A robot's cable harness, 30 mm thick, rises through the middle of its slewing drive, and this fixed guard keeps it off the turning gears and out of the grease. Heights count from the underside of the gearbox's fixed carrier, which rests on the base: below it the base has a recess 76 mm across and 4 mm deep over a 66 mm hole; the carrier's bore is 50.2 mm up to 41.9 mm, and above that gears with a 54 mm bore turn round the guard. A lip seal for a 50 mm shaft sits in the turret from 115.5 to 123.5 mm, comes down over the guard at assembly and turns at up to 28 rpm; the turret's floor is at 127 mm, grease must not leak down the carrier's bore either, and 300 are needed a year.

The seal fixes the outside at 50 mm. A 44 mm bore leaves 7 mm on each side of the harness and a 3 mm wall, and the turning gears clear the tube by 2 mm.

At the foot I put a collar 76 mm across and 4 mm thick. It fills the recess, and the carrier keeps it there, so the tube needs no screws. The collar's thickness is held to +0/-0.05 mm and the recess's depth to +0.05/-0 mm, so that the carrier always seats on the base; the liquid gasket under the carrier fills what is left and keeps the tube from turning with the seal. A groove 12 mm above the carrier's underside takes a 2 mm O-ring, which closes the gap in the carrier's bore. It leaves 1.5 mm of wall, enough for a tube that carries no load.

The top ends at 126 mm, 1 mm under the floor. Its edge is a 20° ramp, 1.8 mm deep, so that the lip slides on without being cut. The ramp ends below the floor but above the lip's track.

The tube is turned from C45 bar. The seal's land is induction-hardened to at least 45 HRC, which a lip seal asks of its shaft, and then ground.

The model, in CadQuery:

```python
"""Swivel tube, upright along z. z = 0 is the base's underside; the brief's heights count from CARRIER_Z."""

import math
import cadquery as cq

LIP_LEAD = 20  # degrees, of a shaft's ramp for a lip seal
SLIP = 0.04  # play of a spigot, taken off the spigot: h7 in H7

GROOVE_WIDE = 2.7
GROOVE_DEEP = 1.5
SWIVEL_SEAL = (50, 72, 8)
CARRIER_Z = 63  # underside of the gearbox's carrier
TUBE_COLLAR = (76, 4)
FLOOR_Z = 190
TUBE_CORD_Z = CARRIER_Z + 12  # the O-ring that seals it in the reducer's carrier

start, end = CARRIER_Z - TUBE_COLLAR[1], FLOOR_Z - 1
collar = (TUBE_COLLAR[0] - SLIP) / 2
outer = SWIVEL_SEAL[0] / 2
bore = 44 / 2
edge = 0.5
ramp = 1.8  # depth of the outer edge that leads a lip seal on

tube = (
    cq.Workplane("XZ")
    .polyline([
        (bore + edge, start),
        (collar - edge, start),
        (collar, start + edge),
        (collar, CARRIER_Z - edge),
        (collar - edge, CARRIER_Z),
        (outer, CARRIER_Z),
        (outer, end - ramp / math.tan(math.radians(LIP_LEAD))),
        (outer - ramp, end),
        (bore + edge, end),
        (bore, end - edge),
        (bore, start + edge),
    ])
    .close()
    .revolve(360, (0, 0), (0, 1))
)

# The groove for an O-ring round a pilot.
cord_groove = (
    cq.Workplane("XY", origin=(0, 0, TUBE_CORD_Z - GROOVE_WIDE / 2))
    .circle(outer + 1)
    .circle(outer - GROOVE_DEEP)
    .extrude(GROOVE_WIDE)
)

result = tube.cut(cord_groove)
```
